The body of a small aircraft is closed from two thin plastic shells that meet edge to edge along the leading edge. Something inside that seam must line up the two rims and give the glue a surface to hold, on the left side between the nose bulkhead and the outer rib. Measured from the body's centre line and forward of a cross line 3 mm behind the wing's trailing edge at its root, the outer leading edge passes through 145 / 523, 174 / 478 and 203 / 453 mm. The shells are 1.3 mm thick, and their inner surface is supplied as a 3D surface. The bulkhead's rear face is at 563 mm forward and the rib's inner face 200 mm out. The piece carries only the seam's own loads. Make 100 a year.

The seam curves in plan and the shell curves round the nose, so a straight sawn strip would not touch both rims. A printed PA12 piece can copy the inner surface to about 0.3 mm, and at 100 a year it needs no tool.

The outer face lies 1.5 mm inside the shell's outer surface: 1.3 mm of wall and 0.2 mm of glue. The strip is stiff and will not bend to close a gap, so it needs that glue line along its whole length. A print can stand 0.3 mm proud, which is more than the glue line, so try each strip dry in both shells and sand off any high spot before gluing.

It is 16 mm high, which gives each shell 8 mm of bonding height above or below the seam. The back is the same surface moved 8 mm aft. Because the edge is swept, the real thickness at the seam is about 3.6 mm near the nose and 6.4 mm near the rib. The ends stop 1 mm short of the bulkhead and the rib.

CAD program (CadQuery, mm):

```python
"""Left body strip."""

import math
import cadquery as cq

SEAM_X = 203
NOSE_Y = 566
BODY_WALL = 1.3
BODY_STRIP, BODY_STRIP_DEPTH, STRIP_BOND = 16, 8, 0.2  # in the body's leading edge: height, and depth along y; the glue line on stiff strips
DRAFT = math.tan(math.radians(4))
RUN = 60
TOP, UNDER = 1, -1
ROW_STEP = 29
BODY_ROWS = [
    (750, -19, (142, 116, 126, 56, 24), (150, 122, 104, 66, 60)),
    (738, -18, (140, 115, 126, 54, 21), (148, 120, 102, 65, 59)),
    (702, -16, (130, 112, 124, 45, 7), (138, 112, 94, 56, 45)),
    (638, -12, (116, 104, 112, 36, 3), (118, 94, 76, 41, 27)),
    (576, -8, (100, 90, 82, 27, 2), (94, 70, 56, 26, 12)),
    (522, -4, (86, 75, 54, 18, 1.6), (72, 48, 40, 14, 4)),
    (474, -1, (77, 65, 38, 10.5, 1.6), (61, 40, 31, 7.5, 1.6)),
    (453, 3, (73, 61, 33, 6.5, 1.6), (59, 39, 29, 5, 1.6)),
]
PLY = 3
FRONT_BULKHEAD_Y = 400


def block(x0, x1, y0, y1, z0, z1):
    return cq.Workplane("XY", origin=(x0, y0, z0)).box(x1 - x0, y1 - y0, z1 - z0, centered=False)


def flat_row(row, side):
    return (row[0], row[1], *row[2 if side == TOP else 3])


def body_row(x, side):
    """The body's row at x, on a cubic B-spline across the span."""
    rows = [flat_row(r, side) for r in BODY_ROWS]
    for _ in range(3):
        rows.append(tuple(2 * b - a for a, b in zip(*rows[-2:])))
    k, t = divmod(abs(x) / ROW_STEP, 1)
    weights = ((1 - t) ** 3, 3 * t**3 - 6 * t * t + 4, -3 * t**3 + 3 * t * t + 3 * t + 1, t**3)
    return [sum(w * rows[abs(int(k) + j - 1)][i] for j, w in enumerate(weights)) / 6 for i in range(7)]


def row_point(row, s, run=RUN):
    """(y, height) on a row: s runs from 0 at the leading edge to 1 where the straight run begins, and to 2 at the tail."""
    lead, trail, a0, a1, a2, shoulder, tail = row
    if s > 1:
        return trail + run * (2 - s), tail + (shoulder - tail) * (2 - s)
    chord, u = lead - trail - run, s * s
    a3 = shoulder + (shoulder / 2 + chord * (shoulder - tail) / run) / 4
    z = s * sum(math.comb(4, i) * a * u**i * (1 - u) ** (4 - i) for i, a in enumerate((a0, a1, a2, a3, shoulder)))
    return lead - chord * u - DRAFT * z * (1 - u) ** 4, z


def skin_point(x, s, side):
    """(y, height) of the outer skin."""
    return row_point(body_row(x, side), s)


def inset_point(x, s, side, inset):
    """The same point, moved within its section to lie inset under the skin."""
    here = cq.Vector(x, *skin_point(x, s, side))
    along = cq.Vector(x, *skin_point(x, s + 1e-4, side)) - here
    across = cq.Vector(x + 0.01, *skin_point(x + 0.01, s, side)) - here
    normal = along.normalized().cross(across.normalized()).normalized()
    reach = inset / (normal.y**2 + normal.z**2)
    return here.y - normal.y * reach, here.z - normal.z * reach


def lead_section(x, inset):
    """The first 25 of the room under the skins at x, as one curve round the nose."""
    chord = skin_point(x, 0, TOP)[0] - skin_point(x, 1, TOP)[0]
    top, under = (
        [cq.Vector(x, y, side * z) for y, z in (inset_point(x, k / math.sqrt(chord), side, inset) for k in range(1, 6))]
        for side in (TOP, UNDER)
    )
    points = [*top[::-1], cq.Vector(x, inset_point(x, 0, TOP, inset)[0], (top[0].z + under[0].z) / 4), *under]
    curve = cq.Edge.makeSpline(points, parameters=list(range(len(points))))
    return cq.Wire.assembleEdges([curve, cq.Edge.makeLine(points[-1], points[0])])


def shoulder_form(inset):
    """That room along the right side of the body."""
    return cq.Workplane(obj=cq.Solid.makeLoft([lead_section(k * ROW_STEP / 2, inset) for k in range(7, 16)]))


def make_right_body_strip():
    room = shoulder_form(BODY_WALL + STRIP_BOND)
    return (
        room.cut(room.translate((0, -BODY_STRIP_DEPTH, 0)))
        .intersect(block(100, SEAM_X - PLY - 1, FRONT_BULKHEAD_Y + 20, NOSE_Y - PLY - 1, -BODY_STRIP / 2, BODY_STRIP / 2))
    )


part = make_right_body_strip()

result = part.mirror("YZ")
```
